Output gear and shaft of a boat servo: 3.1 N m at stall, 376 N at the teeth, 194 N sideways from the rod at height 18.5. Heights start at the teeth's underside.

- Driver: 10 teeth, module 0.5, shift +0.4, 10.75 mm away, at 0.05 to 4.45; ratio 3.3.
- Bearings: 4 mm bore at -7.2 to -3.2; 6 mm bore at 6.7 to 9.7.
- O-ring for a 6 mm shaft at 10.3 to 11.5; wet above it.
- Steering arm from 11.8: standard 25-tooth spline, 5.9 mm, M3 screw in the end.
- Potentiometer at -11.4 to -8.0: press-fit D bore, 3.76 mm, flat 1.41 mm from the axis, facing -x at neutral.
- A stop pin with a 2.47 mm shank, 5.65 mm out on -x, is bonded in.
- Other wheels pass 2.9 mm from the axis at -2.8 to -1.8, and 3.5 mm from it at 4.45 to 6.45.

20,000 a year.

One piece avoids a joint between gear and shaft at the highest torque in the servo. Turning it from bar would waste most of a 17 mm blank, so at this volume it is cold-headed from stainless 420 wire. The spline is rolled, the teeth are hobbed, and it is hardened, ground on its seats and passivated. Stainless matters because the spline end is wet.

The ratio gives 33 teeth at module 0.5 with a shift of -0.4. The face is 4 mm: 376 / (4 × 0.5) = 188 MPa before the form factor, roughly 600 after it.

The passing wheels limit the collars to 6.6 mm above and 5.4 mm below, each about 0.2 mm clear, with 0.5 mm fillets into the gear. Bearing seats are 5.99 and 3.99 mm. The 3.8 mm tail has its flat 1.45 mm from the axis, a light press in the potentiometer. The spline, bored for M3, twists at about 120 MPa.

The part in build123d (millimetres):

```python
"""Output gear."""

from math import acos, cos, degrees, pi, radians, sin, tan
from build123d import *

LEAD_IN = 0.3
DECK_Z1 = 26.8
UPPER_BEARING, UPPER_BEARING_Z = (6, 10, 3, 7.3), 36.7
LOWER_BEARING, LOWER_BEARING_Z = (4, 9, 4, 5.6), DECK_Z1 - 4
SEAT_PLAY = 0.01
END_PLAY = 0.1
SHIFT, BACKLASH, PRESSURE_ANGLE, ROOT_RADIUS = 0.4, 0.02, 20, 0.3  # the last in modules
OUTPUT_WHEEL = (0.5, 33, -SHIFT)
OUTPUT_Z, OUTPUT_FACE, UPPER_COLLAR_D, LOWER_COLLAR_D, COLLAR_R = 30, 4, 6.6, 5.4, 0.5
TAIL_D, TAIL_FLAT, TAIL_Z, TAIL_EDGE = 3.8, 1.45, 18.8, 0.6
SPLINE_TEETH, SPLINE_D, SPLINE_ROOT_D, SPLINE_L, SHAFT_TOP_Z = 25, 5.9, 5.3, 3.9, 45.7  # standard 25T servo spline
SPLINE_EDGE = 0.35
M3 = 3
M3_CORE = 2.5
SHAFT_TAP_DEPTH, SHAFT_DRILL_DEPTH = 6, 6.8
STOP_PIN_D = 2.5
STOP_RADIUS = 5.65
HORN_Z = SHAFT_TOP_Z - SPLINE_L
UP = (Align.CENTER, Align.CENTER, Align.MIN)
DOWN = (Align.CENTER, Align.CENTER, Align.MAX)


def polar(radius, angle):
    return radius * cos(radians(angle)), radius * sin(radians(angle))


def level(z):
    return Plane.XY.offset(z)


def tip_d(gear):
    module, teeth, shift = gear
    return module * (teeth + 2 + 2 * shift)


def gear_sketch(gear, backlash=BACKLASH, rounded=False):
    """Involute spur teeth, the first on +x; rounded: with the fillets that the hob leaves at their roots."""
    module, teeth, shift = gear
    angle = radians(PRESSURE_ANGLE)
    pitch, tip = module * teeth / 2, tip_d(gear) / 2
    base, root = pitch * cos(angle), tip - 2.25 * module

    def half(radius):
        roll = acos(min(base / radius, 1))
        return degrees((module * (pi / 2 + 2 * shift * tan(angle)) - backlash) / (2 * pitch) + tan(angle) - angle - tan(roll) + roll)

    foot = root + rounded * ROOT_RADIUS * module
    start = max(base, foot)
    flank, toe = [start, (3 * start + 2 * tip) / 5, tip], half(start) + degrees(foot / root - 1)
    edges, step = [], 360 / teeth
    for at in (k * step for k in range(teeth)):
        for side in (-1, 1):
            edges.append(Edge.make_three_point_arc(*[polar(r, at + side * half(r)) for r in flank]))
            if start > foot:
                edges.append(Edge.make_line(polar(foot, at + side * half(start)), polar(start, at + side * half(start))))
            if rounded:
                edges.append(Edge.make_tangent_arc(polar(root, at + side * toe), polar(1, at + side * (toe - 90)), polar(foot, at + side * half(start))))
        edges.append(Edge.make_three_point_arc(polar(tip, at - half(tip)), polar(tip, at), polar(tip, at + half(tip))))
        edges.append(Edge.make_three_point_arc(polar(root, at + toe), polar(root, at + step / 2), polar(root, at + step - toe)))
    with BuildSketch() as sketch:
        make_face(edges)
    return sketch.sketch


def spline_points(play=0):
    step = 360 / SPLINE_TEETH
    tooth = [(SPLINE_ROOT_D, -0.44), (SPLINE_D, -0.08), (SPLINE_D, 0.08), (SPLINE_ROOT_D, 0.44)]
    return [polar((d + play) / 2, step * (k + part)) for k in range(SPLINE_TEETH) for d, part in tooth]


def section(points):
    """Half section of a round piece, from (radius, height) points."""
    with BuildSketch(Plane.XZ) as sketch:
        with BuildLine():
            Polyline(*points, close=True)
        make_face()
    return sketch.sketch


def output_steps():
    """The output shaft from its tail up, as (diameter, from, to)."""
    marks = [z - OUTPUT_Z for z in (TAIL_Z, LOWER_BEARING_Z - 0.3, DECK_Z1, OUTPUT_Z, OUTPUT_Z + OUTPUT_FACE, UPPER_BEARING_Z - 2 * END_PLAY, HORN_Z, SHAFT_TOP_Z)]
    sizes = [TAIL_D, LOWER_BEARING[0] - SEAT_PLAY, LOWER_COLLAR_D, tip_d(OUTPUT_WHEEL), UPPER_COLLAR_D, UPPER_BEARING[0] - SEAT_PLAY, SPLINE_D]
    return list(zip(sizes, marks, marks[1:]))


def output_outline(stock=0):
    """The turned outline below and above the wheel, each from its end inward, with lead-ins for potentiometer, bearings, ring and horn; stock: left on the seats."""
    tail, lower, lower_collar, _, upper_collar, upper, spline = [(d / 2, z0, z1) for d, z0, z1 in output_steps()]
    below = [(tail[0] - TAIL_EDGE, tail[1]), (tail[0], tail[1] + TAIL_EDGE), (tail[0], tail[2]), (lower[0] + stock, lower[1] + LEAD_IN), (lower[0] + stock, lower[2]),
             (lower_collar[0], lower[2]), (lower_collar[0], 0)]
    above = [(spline[0] - SPLINE_EDGE, spline[2]), (spline[0], spline[2] - SPLINE_EDGE), (spline[0], spline[1]), (upper[0] + stock, upper[2] - LEAD_IN), (upper[0] + stock, upper[1]),
             (upper_collar[0], upper[1]), (upper_collar[0], OUTPUT_FACE)]
    return below, above


tail, *_, spline = output_steps()
below, above = output_outline()
with BuildPart() as gear:
    revolve(section([(0, tail[1]), *below, *above[::-1], (0, spline[2])]), Axis.Z)
    extrude(gear_sketch(OUTPUT_WHEEL, rounded=True), amount=OUTPUT_FACE)
    fillet([e for e in gear.edges().filter_by(GeomType.CIRCLE).filter_by_position(Axis.Z, -0.01, OUTPUT_FACE + 0.01) if e.is_closed], COLLAR_R)
    with BuildSketch(level(spline[1])):
        Circle(SPLINE_D)
        Polygon(*spline_points(), align=None, mode=Mode.SUBTRACT)
    extrude(amount=SPLINE_L, mode=Mode.SUBTRACT)
    with Locations((-TAIL_FLAT - 1, 0, tail[1])):
        Box(2, TAIL_D, tail[2] - tail[1], align=UP, mode=Mode.SUBTRACT)
    with Locations((0, 0, spline[2])):
        Cylinder(M3 / 2, SHAFT_TAP_DEPTH, align=DOWN, mode=Mode.SUBTRACT)
        Cylinder(M3_CORE / 2, SHAFT_DRILL_DEPTH, align=DOWN, mode=Mode.SUBTRACT)
    with Locations((-STOP_RADIUS, 0)):
        Hole(STOP_PIN_D / 2)

result = gear.part
```
